This cap closes the lower end of a milling spindle that turns at up to 15,000 rpm in coolant and chips. Heights are measured up from the spindle's nose face, and angles anticlockwise from the machine's right, seen from above. The rotating nose is 64 mm across. The fixed housing, 110 mm across, ends at 22 mm, with six M6 threads on a 95 mm circle, the first at 15°. Inside it, the outer ring of the front bearing, 80 mm across, has its face at 25 mm; the cap must clamp that ring. Purge air arrives from a 3.5 mm hole in the housing's end, 47.5 mm from the axis at 104.6°, and has to reach the gap round the nose. A tool-changing arm swings in from the side with a sprung 5 mm plunger whose tip stands at 11 mm; the cap must press it down to 8 mm by the time it is 41 mm from the axis. It crosses the housing's edge at 173° and stops at 109°. We build 400 spindles a year.

Clamping the bearing decides the heights. A pilot 79.96 mm across enters the housing and bears on the ring at 25 mm, while the flange stops at 21.8. The 0.2 mm left to the housing means that the screws load the ring and nothing else.

C45 is turned from tube and blackened. The bore runs 0.2 mm clear of the nose all round, with a 69 mm groove between two narrow lands. Air fed to the groove leaves through both gaps and keeps coolant out without a rubbing seal. It comes down a 3.5 mm hole into a 3 mm cross hole, whose outer end is plugged. A recess 1 mm deep holds a 1.5 mm O-ring, squeezed to 1.2 across the joint.

The underside lies at 8 mm. A bevel, 7 mm wide and 4 high, meets the plunger at its free height and pushes it down gently. The screws' seats lie 7 mm deep, so that no head stands out below the underside.

CAD program (CadQuery, mm):

```python
"""Nose cap. Its bevel presses the arm's lock plunger down."""

import math
import cadquery as cq

CLEARANCE = 6.6  # M6
CAP_HEAD = 10  # ISO 4762: head
CARTRIDGE = 110
NOSE_D = 64
NOSE_L = 25
CAP_UNDER = 8
PURGE_AT = (-12, 46)
PURGE_Z = 15
PASSAGE = 3
HOUSING_END, CAP_NIP = NOSE_L - 3, 0.2  # the nose cap's pilot bears on the outer ring, and its flange stays clear of the housing
CAP_FACE = HOUSING_END - CAP_NIP
PURGE_SEAL_ROOM = (7.5, 1)
PURGE_ANGLE = math.degrees(math.atan2(PURGE_AT[1], PURGE_AT[0]))
FRONT_BEARING = (50, 80, 16, 8.7, 19)
SCREW_SEAT = 15
SCREW_CIRCLE = 95

rim, pilot = CARTRIDGE / 2 - 0.5, FRONT_BEARING[1] / 2 - 0.02
labyrinth, groove = (NOSE_D + 0.4) / 2, (NOSE_D + 5) / 2

cap = (
    cq.Workplane("XZ")
    .polyline([
        (labyrinth, CAP_UNDER),
        (rim - 7, CAP_UNDER),
        (rim, CAP_UNDER + 4),
        (rim, CAP_FACE),
        (pilot, CAP_FACE),
        (pilot, NOSE_L - 0.4),
        (pilot - 0.4, NOSE_L),
        (72 / 2, NOSE_L),
        (72 / 2, NOSE_L - 2),
        (labyrinth, NOSE_L - 2),
        # labyrinth with its purge groove
        (labyrinth, PURGE_Z + 2),
        (groove, PURGE_Z + 2),
        (groove, PURGE_Z - 2),
        (labyrinth, PURGE_Z - 2),
    ])
    .close()
    .revolve(360, (0, 0, 0), (0, 1, 0))
)

# purge passage, with room for its seal
purge = (
    cq.Workplane("XY", origin=(*PURGE_AT, CAP_FACE))
    .circle((PASSAGE + 0.5) / 2)
    .extrude(PURGE_Z - 4 - CAP_FACE)
)
seal_room = (
    cq.Workplane("XY", origin=(*PURGE_AT, CAP_FACE))
    .circle(PURGE_SEAL_ROOM[0] / 2)
    .extrude(-PURGE_SEAL_ROOM[1])
)
cross_passage = (
    cq.Workplane("YZ", origin=(NOSE_D / 2, 0, PURGE_Z))
    .circle(PASSAGE / 2)
    .extrude(rim - NOSE_D / 2)
    .rotate((0, 0, 0), (0, 0, 1), PURGE_ANGLE)
)
cap = cap.cut(purge).cut(seal_room).cut(cross_passage)

# clearance holes, counterbored from below
screw_places = cq.Workplane("XY", origin=(0, 0, SCREW_SEAT)).polarArray(SCREW_CIRCLE / 2, 15, 360, 6)
screw_holes = screw_places.circle(CLEARANCE / 2).extrude(16)
counterbores = screw_places.circle((CAP_HEAD + 1) / 2).extrude(-10)
cap = cap.cut(screw_holes).cut(counterbores)

result = cap
```
